Each end of a robot arm's drive belt needs an anchor on the arm's flat side, two per robot and 240 a year. The belt is 50 mm wide with 8 mm tooth pitch; its teeth point at the arm, their roots lie 17.8 mm off its side, and its cords 0.7 mm further out. From the belt's centre line and its cut end, a clamp plate over the belt is held by M5 screws at ±30 mm, 16 and 40 mm along, and two M6 screws at ±16 mm, level with the cords, pull from beyond the cut end with up to 5.6 kN together. Near the ends of the stroke the anchor passes guide blocks that stand 2 mm proud of the arm's side and begin 35.3 mm from the centre line, toward the arm's back; as the two anchors face opposite ways along the arm, that is the left edge of one and the right edge of the other.

The anchor must grip the belt by its teeth and pull along its cords, or it would tip. I mill it from 6061-T6, 70 mm wide and 80 mm long, its back flat on the arm.

Tooth gaps 5.8 mm wide and 3.6 mm deep take the belt: six whole ones, and a half one where it leaves. Beyond the belt's cut end a nose rises 7 mm above the toothed face, so the M6 threads can lie level with the cords. They are 18 mm deep, and their core holes end inside the 24 mm nose. The two screws carry 5,600 / (2 x 20.1) = 139 MPa.

At full width the block would pass the guide blocks with only 0.3 mm. A rebate 4 mm deep and 10 mm wide along the back edge makes that 2 mm. Both edges have one, so that the same piece, turned end for end, serves either end.

CAD program (CadQuery, mm):

```python
"""Y belt anchor."""

import cadquery as cq

SIDES = (-1, 1)
PITCH = {3: 0.5, 4: 0.7, 5: 0.8, 6: 1, 8: 1.25, 10: 1.5, 12: 1.75, 14: 2, 16: 2}  # ISO 261, coarse
BELT_P = 8
BELT_LINE = 0.686
OMEGAS = {"X": (22, 30, 80, 34, 34, 12, 12), "Y": (32, 50, 100, 50, 60, 13, 12)}  # the second value is the belt's width
ANCHOR_L, ANCHOR_T, ANCHOR_EDGE, ANCHOR_GROOVE = 56, 17.8, 10, (5.8, 3.6)
ANCHOR_NOSE, ANCHOR_RISE, ANCHOR_THREAD = 24, 7, 18  # its screws pull in line with the belt's cords
ANCHOR_REBATE = 4  # along both back edges of a Y anchor, where it passes the guide blocks
ANCHOR_SCREWS = {"X": 9, "Y": 16}


def clamp_holes(axis):
    return [(y, s * (OMEGAS[axis][1] + ANCHOR_EDGE) / 2) for y in (2 * BELT_P, 5 * BELT_P) for s in SIDES]


def tapped(body, plane, points, size, depth):
    """Blind threads; the core hole runs four pitches deeper."""
    pitch = PITCH[size]
    return (
        body.copyWorkplane(plane)
        .pushPoints(points)
        .hole(size, depth)
        .pushPoints(points)
        .hole(round(size - pitch, 1), depth + 4 * pitch)
    )


def anchor_screws(axis):
    return [(BELT_LINE, s * ANCHOR_SCREWS[axis]) for s in SIDES]


def anchor(axis):
    """x out of the toothed face, y along the belt."""
    half, (groove, deep) = OMEGAS[axis][1] / 2 + ANCHOR_EDGE, ANCHOR_GROOVE
    body = (
        cq.Workplane("XY")
        .polyline([
            (-ANCHOR_T, -ANCHOR_NOSE),
            (ANCHOR_RISE, -ANCHOR_NOSE),
            (ANCHOR_RISE, 0),
            (0, 0),
            (0, ANCHOR_L),
            (-ANCHOR_T, ANCHOR_L),
        ])
        .close()
        .extrude(half, both=True)
    )
    grooves = (
        cq.Workplane("XY")
        .pushPoints([(-deep / 2, BELT_P * k) for k in range(1, ANCHOR_L // BELT_P + 1)])
        .rect(deep, groove)
        .extrude(half, both=True)
    )
    body = body.cut(grooves)
    body = body.copyWorkplane(cq.Workplane("YZ")).pushPoints(clamp_holes(axis)).hole(5)
    nose = cq.Workplane("XZ", origin=(0, -ANCHOR_NOSE, 0))
    return tapped(body, nose, anchor_screws(axis), 6, ANCHOR_THREAD)


land = OMEGAS["Y"][1] / 2
rebates = (
    cq.Workplane("XY")
    .box(ANCHOR_REBATE, ANCHOR_NOSE + ANCHOR_L, ANCHOR_EDGE, centered=False)
    .translate((-ANCHOR_T, -ANCHOR_NOSE, land))
    .mirror("XY", union=True)
)

result = anchor("Y").cut(rebates)
```
